A drone's propeller hub has to be joined to its rotor shaft so that it can be changed with a screwdriver. Heights count from the pod's bearing face, at the bottom of a well 6.5 mm across and 5.8 mm deep. The shaft's knurled end, 1.7 mm across, stands 4 mm out of that face. The hub's underside is at 6.4 mm; its socket is 3 mm deep and 4.5 mm across, with two flats 3.3 mm apart, and a 1.7 mm screw comes down through its middle and reaches 3.6 mm below the socket's top. The joint passes 13.2 mN m and 0.85 N of lift. It also sets the shaft's end float, 0.1 mm, against the bearing face, whatever the shaft's exact length. Four per aircraft make 200,000 a year.

The shaft is too thin to carry flats and a thread, so a small adapter stays on it for good and the hub comes off. I mould it in acetal, which can rub on the pod face without grease.

The lower part is 5 mm across and turns free in the well. Its bore is 1.62 mm, 0.08 mm under the shaft's end, and is pressed over the knurl. The bore runs 0.3 mm deeper than the shaft reaches, so the seat can be pressed down to a gauge and the float comes out at 0.1 mm whatever the shaft's length.

Above a shoulder that carries the hub, a stub 4.4 mm across with flats 3.2 mm apart fills the socket with 0.05 mm to spare on each side. It is 2.9 mm high, 0.1 mm less than the socket is deep, because at the full 3 mm a stub moulded slightly long would lift the hub off the shoulder. The flats take the torque: 13.2 mN m on a couple arm of about 2 mm is under 7 N. A 1.35 mm pilot from the top takes the screw, and 0.9 mm of solid material separates it from the bore.

CAD program (CadQuery, mm):

```python
"""Propeller seat. z points down: the pod's bearing face is at z = -12.2, and the hub lies toward -z."""

import math
import cadquery as cq

DRAFT = 1
SMALL, LARGE = 1.4, 1.7  # thread-forming screws
PILOT = {SMALL: 1.1, LARGE: 1.35}
POD_WELL_Z = -12.2
SHAFT_Z = (-16.2, 3.8)
KNURL_GRIP = 0.08
SHAFT_END_D = 1.7
END_FLOAT, SEAT_ROOM = 0.1, 0.3  # the propeller seat is pressed on to a gauge, which sets the float; its bore leaves room beyond the shaft's end
SEAT_D, SEAT_FLATS, SEAT_Z = 5, 3.8, (-21.7, -18.6, POD_WELL_Z - END_FLOAT)


def slope(angle):
    return math.tan(math.radians(angle))


def flatted(d, flats, z0, z1):
    plane = cq.Workplane("XY", origin=(0, 0, z0))
    return plane.circle(d / 2).extrude(z1 - z0).intersect(plane.rect(2 * d, flats).extrude(z1 - z0))


SEAT_BORE = SHAFT_END_D - KNURL_GRIP

tip, shoulder, foot = SEAT_Z
bore_end = SHAFT_Z[0] - SEAT_ROOM

seat = (
    cq.Workplane("XZ")
    .polyline([
        (0, shoulder),
        (SEAT_D / 2, shoulder),
        (SEAT_D / 2 - (foot - shoulder) * slope(DRAFT), foot),
        (SEAT_BORE / 2 + 0.3, foot),
        (SEAT_BORE / 2, foot - 0.3),
        (SEAT_BORE / 2, bore_end),
        (0, bore_end),
    ])
    .close()
    .revolve(360, (0, 0), (0, 1))
)

# the stub ends 0.1 short of the socket's top, so that the hub lands on the shoulder
stub = flatted(SEAT_D - 0.6, SEAT_FLATS - 0.6, tip + 0.2, shoulder)

# The hole that a screw forms its thread in.
pilot = cq.Workplane("XY", origin=(0, 0, tip)).circle(PILOT[LARGE] / 2).extrude(4.3)

result = seat.union(stub).cut(pilot)
```
